We need the plate that closes a crawler's electronics bay above a wheel and carries the motor's servo driver (0.42 kg).

Measure from the face of the upright leg wall that it butts against, and from mid-depth. It lies level on the sloping haunch plate, whose flat upper end runs from 71 to 82.6 mm out. Two face plates, 188 mm apart, close its ends; each sends an M4 screw into it at 11 and 67 mm out, 5 mm above the underside. The seams with all four neighbours are glued, to keep water out. The driver's four M4 screws sit at 27 and 57 mm out, at mid-depth and 76 mm toward the front.

A tyre runs 10 mm below the underside and throws up water and grit; a motor hangs 15 mm above it. The left and right bays are mirror images, and stores wants one part number. Make 120 a year.

The plate has to take screws in its ends, hold a small driver and keep tyre spray out, all within 25 mm between tyre and motor.

I mill it from 6061-T6, 10 mm thick, 82.6 mm wide and 188 mm long, and anodise it. Ten millimetres leaves 3 mm of metal on each side of an M4 thread in the edge, and 5 mm of air under the motor. The edge threads are 10 mm deep.

The driver's threads are blind: 6.5 mm of thread and 7.9 mm of drilling. The drill's point, which the model leaves out, goes 1 mm deeper, so 1.1 mm stays shut against the wheel arch and no screw needs sealing.

For one part number, I repeat the driver's holes toward the back. The middle pair is common to both patterns, so six holes do for left and right, and the plate is simply turned round. The outline and driver holes come from one set-up; the edges are tapped in a jig.

The model, in build123d:

```python
"""Arch roof, as it lies on the right.

x runs outward from the crawler's middle: the leg wall's face is at x = 312, and the brief's distances run back from there.
y = 0 is mid-depth, with the front toward -y; z = 0 is the plate's underside.
"""

from math import radians, sin, tan
from build123d import *

SIDES = (-1, 1)                                    # left, right
PITCH = {3: 0.5, 4: 0.7, 5: 0.8, 6: 1, 8: 1.25, 10: 1.5}    # ISO metric coarse
TOP = 376
BODY_Y = 102
FACE_T, WALL = 8, 10
IN_Y = BODY_Y - FACE_T
SLOPE = 60
SIN = sin(radians(SLOPE))
TAN = tan(radians(SLOPE))
DECK = 200
BRIDGE_X, BRIDGE_Z = 148, 105
LEG_X = 312
ROOF_Z = 266                                       # underside of the wheel arch's roof
EDGE_THREAD = 10


def haunch_x(z):
    """How far from the crawler's middle the haunch plate's sloping underside lies, at this height above the ground."""
    return BRIDGE_X + (z - BRIDGE_Z) / TAN


ROOF_X = haunch_x(ROOF_Z) - WALL / SIN
ROOF_SCREWS = [(x, ROOF_Z + WALL / 2) for x in (245, 301)]
DRIVER_AT = (270, -38)
DRIVER_EARS = (15, 38)
DRIVER_SCREWS = [(a * DRIVER_EARS[0], b * DRIVER_EARS[1]) for a in SIDES for b in SIDES]
DRIVER_HOLES = sorted({(DRIVER_AT[0] + x, s * (DRIVER_AT[1] + y)) for x, y in DRIVER_SCREWS for s in SIDES})
EAR_THREAD = 6.5
TOP_PLANE, ROOF_PLANE, DECK_PLANE = (Plane.XY.offset(z) for z in (TOP - WALL, ROOF_Z, DECK - WALL))
HIGH = (Align.CENTER, Align.CENTER, Align.MAX)


def outline(corners, plane=Plane.XY):
    """A sketch through corners (x, y) or (x, y, radius)."""
    with BuildSketch(plane) as sketch:
        points = [c[:2] for c in corners]
        area = sum(a[0] * b[1] - a[1] * b[0] for a, b in zip(points, points[1:] + points[:1]))
        Polygon(*(points if area > 0 else points[::-1]), align=None)
        for x, y, *radius in corners:
            if radius:
                fillet(sketch.vertices().sort_by_distance((x, y, 0))[0], radius[0])
    return sketch.sketch


def facing(at, way):
    """A place on a face whose outward normal is way."""
    return Plane(at, z_dir=way).location


def level(points, z, way=1):
    return [facing((x, y, z), (0, 0, way)) for x, y in points]


def on_edges(plane, points, half=IN_Y):
    """Places on both long edges of a wall, for points (x, z) of the face plates."""
    own = [plane.to_local_coords(Vector(x, 0, z)) for x, z in points]
    return [facing((p.X, s * half, p.Z), (0, s, 0)) for s in SIDES for p in own]


def holes(places, d, depth):
    with Locations(*places):
        Cylinder(d / 2, depth, align=HIGH, mode=Mode.SUBTRACT)


def tapped(places, size, depth):
    """Blind threads, with their core holes two pitches deeper."""
    holes(places, size - PITCH[size], depth + 2 * PITCH[size])
    holes(places, size, depth)


def wall(section, half=IN_Y):
    """A wall of this section (x, z), as long as the body is deep inside."""
    extrude(outline(section, Plane.XZ), half, both=True)


def flat(x0, x1):
    return [(x0, 0), (x1, 0), (x1, WALL), (x0, WALL)]


with BuildPart() as part:
    wall(flat(ROOF_X, LEG_X))
    tapped(level(DRIVER_HOLES, WALL), 4, EAR_THREAD)
    tapped(on_edges(ROOF_PLANE, ROOF_SCREWS), 4, EDGE_THREAD)

result = part.part
```
